- One sits on each end of a motor's stator stack, and keeps the windings off the steel and out of the rotor's way.
- Datum: the stack's end face and axis, with one tooth at 0°.
- Stack: bore 31.2 mm; twelve teeth 4 mm wide; slots from 16.8 to 23.8 mm radius; four 1.6 mm holes at 25 mm radius, at 0, 90, 180 and 270°.
- Slot liners stand 2.5 mm out of the stack; the windings need the same distance over the teeth.
- Each tooth is needle-wound with 68 turns of 0.375 mm wire.
- A circuit board, 52 mm outside and 33 mm inside, rests 8.5 mm above the stack at one end.
- The housing bore around it is 53 mm at the tighter end.
- 230 V; windings up to 130 °C; flame-retardant.
- 60,000 a year, the same piece at both ends.

Glass-filled PBT of V0 grade insulates, stays stiff when hot and moulds in thin ribs. Wall, bars and horns rise from the stack face and the pegs drop from it, so the mould parts there and needs no slides.

A bar 4 mm wide and 2.5 mm high lies over each tooth, level with the liners, and completes the creepage distance. At its inner end a horn 6 mm wide and 6.5 mm high holds the turns back. The horn starts at 15.7 mm radius, just outside the stator bore.

The outer wall is 8.5 mm high, so it carries the board directly. At 52.8 mm outside it passes the 53 mm bore with 0.1 mm a side. A gate stub would foul that gap, so the gate sits on a flat cut 0.5 mm into the rim.

Four pegs, 1.5 mm thick and 1.4 mm long, line the bars up with the teeth until varnish bonds the piece.

The part in build123d (millimetres):

```python
"""End insulator."""

from build123d import *

SLOTS = 12
TOOTH_W = 4
SHOE_BACK = 16.8
SLOT_FLOOR = 23.8
PEG_R, PEG_HOLE, PEGS = 25, 1.6, 4
INSULATOR_H = 8.5
INSULATOR_D = 52.8
GATE_FLAT = 25.9  # keeps the stub of the insulator's gate clear of the housing's bore
CREEPAGE = 2.5  # for 230 V: liners, wedges and the insulators' bars stand so far out of the stack

with BuildPart() as p:
    # outer wall, which carries the connection ring
    with BuildSketch():
        Circle(INSULATOR_D / 2)
    extrude(amount=INSULATOR_H, taper=2)
    with BuildSketch():
        RegularPolygon(SLOT_FLOOR, SLOTS, major_radius=False, rotation=180 / SLOTS)
    extrude(amount=INSULATOR_H, taper=-2, mode=Mode.SUBTRACT)
    with BuildSketch():
        with Locations((GATE_FLAT, 0)):
            Rectangle(2, INSULATOR_D, align=(Align.MIN, Align.CENTER))
    extrude(amount=INSULATOR_H, taper=-2, mode=Mode.SUBTRACT)
    # a bar over each tooth, between the liners' ends, and a horn that keeps the coil out of the bore
    with BuildSketch():
        with PolarLocations((SHOE_BACK + SLOT_FLOOR) / 2, SLOTS):
            Rectangle(SLOT_FLOOR - SHOE_BACK + 1, TOOTH_W)
    extrude(amount=CREEPAGE, taper=1)
    with BuildSketch():
        with PolarLocations(SHOE_BACK - 0.55, SLOTS):
            Rectangle(1.1, 6)
    extrude(amount=INSULATOR_H - 2, taper=1)
    with BuildSketch():
        with PolarLocations(PEG_R, PEGS):
            Circle(PEG_HOLE / 2 - 0.05)
    extrude(amount=-1.4, taper=1)

result = p.part
```
